The main drive's gearbox hangs on its roller shaft and needs something to hold it against turning. That is your part; we build 6 a year.

Take the shaft axis as x = z = 0 and the rear face of the 25 mm steel wall as y = 0. A gear 174 across turns on the shaft at y 67 to 87, with a lock nut 45 across up to y 94. Its mate, the same size, turns about x 81, z -147. The shaft's M30 thread ends at y 98, and a 25 mm journal runs on to the rear.

The gearbox's torque arm needs a flat face at y 105, with an M8 thread at x 93, z -37. Peak torque is 90 N m on an arm of 100 mm. The wall can be tapped at the height of the axis, 100 to 200 mm to either side; between and below, bearing housings and a roller's axle pass through it. The gears must stay open for greasing.

A bridge over the gear puts the reaction face where the arm needs it. One strip of 6 mm S235, 104 high, is laser-cut and bent four times, so there is no weld to distort the face.

The legs' inner faces stand 117 from the axis, 30 clear of the gear's tips. The rear face is 5 clear of the lock nut, and a 40 hole passes the shaft. Top and bottom are open for grease. At 104 high, the legs miss the lower gear by 14.

Peak torque puts 90 / 0.1 = 900 N on the bolt, of which 337 N pushes sideways. Even if the feet held no moment, each leg would see 337 / 2 x 99 = 16.7 N m, or 27 N/mm². The feet reach outward to one M10 screw each at x ±155, clear of the gear for a key.

The model, in OpenSCAD:

```openscad
// Drive bracket. The shaft axis is x = z = 0, but y is counted from the machine's door faces:
// the wall's rear face, y = 0 in the brief, is at y = 490 here.

$fn = 96;
eps = 0.01;

WALL = 465;  // front face of the steel wall
WALL_T = 25;
BACK = WALL + WALL_T;
DRIVE_FACE = 595;
DRIVE_LEG = 120;
DRIVE_FEET = [[-155, 0], [155, 0]];
arm = 100;  // worm box 050
arm_angle = -22;
TORQUE_BOLT = [arm * cos(arm_angle), arm * sin(arm_angle)];
CENTRE = [0, 0];

t = 6;
inside = 8;  // inside radius of the bends
width = 104;
foot = BACK + t / 2;
face = DRIVE_FACE - t / 2;

function reverse(points) = [for (i = [len(points) - 1 : -1 : 0]) points[i]];

function arc(centre, r, from, to) =
    let (steps = $fn / 4)
    [for (i = [0 : steps]) let (a = from + (to - from) * i / steps)
        centre + r * [cos(a), sin(a)]];

// One skin of the folded sheet, offset by s from the middle of its thickness.
function skin(s) =
    let (
        bend = inside + t / 2,
        half = concat(
            [[DRIVE_FEET[0].x - 20, foot + s]],
            arc([-DRIVE_LEG - bend, foot + bend], bend - s, -90, 0),
            arc([-DRIVE_LEG + bend, face - bend], bend + s, 180, 90)
        )
    )
    concat(half, [for (p = reverse(half)) [-p.x, p.y]]);

// The section of the sheet, t thick.
module folded() {
    polygon(concat(skin(t / 2), reverse(skin(-t / 2))));
}

// Holes along y at (x, z) spots.
module holes(spots, d, start, end) {
    for (spot = spots)
        translate([spot.x, end + eps, spot.y])
            rotate([90, 0, 0])
                cylinder(d = d, h = end - start + 2 * eps);
}

difference() {
    linear_extrude(height = width, center = true) folded();
    holes([CENTRE], 40, DRIVE_FACE - t, DRIVE_FACE);
    holes([TORQUE_BOLT], 8, DRIVE_FACE - t, DRIVE_FACE);
    holes(DRIVE_FEET, 11, BACK, BACK + t);
}
```
